One of two arms that raise and lower a sweeper's roller broom; this one also carries the broom's motor and belt. Datum: the arm's pivot, seen from the side.

- **Pivot:** a hub of 40 mm outside diameter, fixed to the arm.
- **Broom axis:** 220 mm behind, same height. A bearing housing with a 60 mm spigot and an 8 mm flange; three M6 × 16 screws on a 76 mm circle, the first straight up.
- **Motor axis:** 16 mm ahead, 99 mm up. Four M6 screws on a 70 mm circle, at 45° to the belt's line. The motor's face, 86 mm across, lies on the side away from the belt, and its 17 mm shaft passes through the arm. The belt needs 5 mm of adjustment either way and pulls with up to 300 N.
- **Belt guard:** an open cover with a rim of 62 mm radius round the broom axis and 52 mm round the motor's. Two M6 posts hold it, on the belt's line, 105 and 165 mm from the broom axis. No finger may get in behind.

The broom unit weighs 23 kg, shared by both arms. Grit and water; 120 a year.

Everything here bolts to one plane, so the arm is a single plate, laser-cut from S235.

Its outline is stretched round three circles: 64 mm radius at the broom, 54 at the motor, 32 at the pivot. The first two are 2 mm larger than the guard's rim. The arm thus closes the guard's back, and no separate back plate is needed.

The screws set the thickness. An M6 × 16 through an 8 mm flange has 8 mm left, so an 8 mm plate uses all of it. The bearing housing and the guard's posts screw into tapped holes in the plate, without nuts.

The motor's four holes are slots, 10 mm between end centres and in line with the belt. They give the 5 mm each way. The hub sits in a 40.2 mm hole and is welded.

CAD program (CadQuery, mm):

```python
"""Drive arm. x forward, z up; the pivot is at x = 520, z = 200, and y = 0 is the plate's middle plane."""

from math import acos, atan2, cos, degrees, dist, radians, sin
import cadquery as cq

CLEAR = {3: 3.4, 4: 4.5, 5: 5.5, 6: 6.6, 8: 9, 10: 11}  # ISO 273 medium
BROOM_AT = (300, 200)
PIVOT = (520, 200)
BROOM_MOTOR_AT = (536, 299)
ARM_Y = (322, 330)
ARM_HUB = (40, 320, 364)
STUB_D = 60
STUB_PCD = 76
MOTOR_PCD = 70
MOTOR_SLIDE = 10
BELT_GUARD_R = (62, 34, 52)


def polar(radius, angle, about=(0, 0)):
    return about[0] + radius * cos(radians(angle)), about[1] + radius * sin(radians(angle))


def circle_of(count, d, start=0, about=(0, 0)):
    return [polar(d / 2, start + 360 * k / count, about) for k in range(count)]


def around(plane, *circles):
    """Outline stretched round circles (u, v, r), given anticlockwise."""
    normals = [
        degrees(atan2(b[1] - a[1], b[0] - a[0]) - acos((a[2] - b[2]) / dist(a[:2], b[:2])))
        for a, b in zip(circles, circles[1:] + circles[:1])
    ]
    for k, (u, v, r) in enumerate(circles):
        wrap = (normals[k] - normals[k - 1]) % 360
        start, middle, end = [polar(r, normals[k - 1] + wrap * share, (u, v)) for share in (0, 0.5, 1)]
        plane = plane.lineTo(*start) if k else plane.moveTo(*start)
        plane = plane.threePointArc(middle, end)
    return plane.close()


BELT_SLOPE = degrees(atan2(BROOM_MOTOR_AT[1] - BROOM_AT[1], BROOM_MOTOR_AT[0] - BROOM_AT[0]))
GUARD_POSTS = (105, 165)  # along the belt's centre line
STUB_SCREWS = circle_of(3, STUB_PCD, 90, BROOM_AT)
MOTOR_SCREWS = circle_of(4, MOTOR_PCD, BELT_SLOPE + 45, BROOM_MOTOR_AT)
THICKNESS = ARM_Y[1] - ARM_Y[0]

result = (
    around(
        cq.Workplane("XZ", origin=(0, THICKNESS / 2, 0)),
        (*BROOM_AT, BELT_GUARD_R[0] + 2),
        (*PIVOT, 32),
        (*BROOM_MOTOR_AT, BELT_GUARD_R[2] + 2),  # it is the belt guard's back
    )
    .pushPoints([BROOM_AT])
    .circle((STUB_D + 0.3) / 2)
    .pushPoints([PIVOT])
    .circle((ARM_HUB[0] + 0.2) / 2)
    .pushPoints(STUB_SCREWS + [polar(u, BELT_SLOPE, BROOM_AT) for u in GUARD_POSTS])
    .circle(6 / 2)
    .pushPoints([BROOM_MOTOR_AT])
    .circle(38 / 2)
    .pushPoints(MOTOR_SCREWS)  # the motor slides in these to tension the belt
    .slot2D(MOTOR_SLIDE + CLEAR[6], CLEAR[6], BELT_SLOPE)
    .extrude(THICKNESS)
)
```
